A rectangular jig frame has two long steel sides, 100 mm square, with 600 mm between them. This part closes the rectangle at each end and rests on a bracket.

All positions are from the part's middle:
- Jigs stand on its top, level with the long sides. Their M12 screws come at 0, 100 and 200 mm to each side.
- They screw into a tapped steel strip, 40 × 12 × 580 mm, inside against the top. Drilling pushes on it with 1.5 kN.
- A seat strip, 250 × 70 × 12 mm, is welded under the middle, 100 mm below the top. M12 screw ends at 35 and 70 mm to each side stand 5.5 mm above it, and a 10 mm dowel at 0 stands 2 mm above it.
- Each long side, centred at 350 mm, brings 2.8 kN and up to 1.5 kN m of twist. A hard stop adds 5.0 kN to one and lifts the other.

300 a year, painted.

The part joins 100 mm square sides and must be hollow for the strip, so it is 100 × 100 × 5 tube in S235, sawn to 600 mm and welded between them.

It bends most at the edge of its seat, 125 mm from the middle: (2.8 + 5.0) kN × 225 mm = 1.8 kN m. On a section modulus of 55 cm³ that is 32 N/mm², and a closed tube resists the twist as well.

In the top, five 12.5 mm holes let the jig's screws through to the strip, each with a 0.4 mm countersink against burrs. Two 14 mm holes, 300 mm apart, are for plug welds, which hold the strip up under the drill and are ground flush.

The underside has five 14 mm holes, at 0, 35 and 70 mm. They give room to the screw ends and the dowel, which would otherwise meet the wall. They lie over the seat strip, which backs up the weakened wall.

The model, in CadQuery:

```python
"""Frame short side."""

import cadquery as cq

EDGE_BREAK = 0.4  # on cut edges that a hand meets; small pieces are tumbled instead
TUBE_WALL = 5
TAP_RELIEF_D = 14  # in the underside, round each screw end and the dowel
FRAME_W = 800
FRAME_TUBE = 100
FRAME_R = 8
JIG_PITCH = 100
JIG_SHORT = 5
JIG_HOLE_D = 12.5
PLUG_WELD_D, PLUG_WELD_PITCH = 14, 300  # through the top wall, ground flush; between two the strip gives 0.2 under the drill's 1.5 kN
PLUG_WELDS_SHORT = 2
MOUNT_Y = (-70, -35, 35, 70)
SHORT_L = FRAME_W - 2 * FRAME_TUBE


def row_of(pitch, count):
    return [(k - (count - 1) / 2) * pitch for k in range(count)]


SHORT_PLUGS = row_of(PLUG_WELD_PITCH, PLUG_WELDS_SHORT)

bore_size = FRAME_TUBE - 2 * TUBE_WALL
bore = cq.Workplane("XY").box(SHORT_L, bore_size, bore_size).edges("|X").fillet(FRAME_R - TUBE_WALL)

side = (
    cq.Workplane("XY")
    .box(SHORT_L, FRAME_TUBE, FRAME_TUBE)
    .edges("|X")
    .fillet(FRAME_R)
    .faces("<X or >X")
    .edges()
    .chamfer(EDGE_BREAK)
    .cut(bore)
)
side = (
    side.faces(">Z")
    .workplane(origin=(0, 0, 0))
    .pushPoints([(x, 0) for x in row_of(JIG_PITCH, JIG_SHORT)])
    .cskHole(JIG_HOLE_D, JIG_HOLE_D + 2 * EDGE_BREAK, 90, depth=TUBE_WALL)
)
side = (
    side.faces(">Z")
    .workplane(origin=(0, 0, 0))
    .pushPoints([(x, 0) for x in SHORT_PLUGS])
    .hole(PLUG_WELD_D, TUBE_WALL)
)
side = (
    side.faces("<Z")
    .workplane(origin=(0, 0, 0))
    .pushPoints([(x, 0) for x in (*MOUNT_Y, 0)])
    .hole(TAP_RELIEF_D, TUBE_WALL)
)

result = side
```
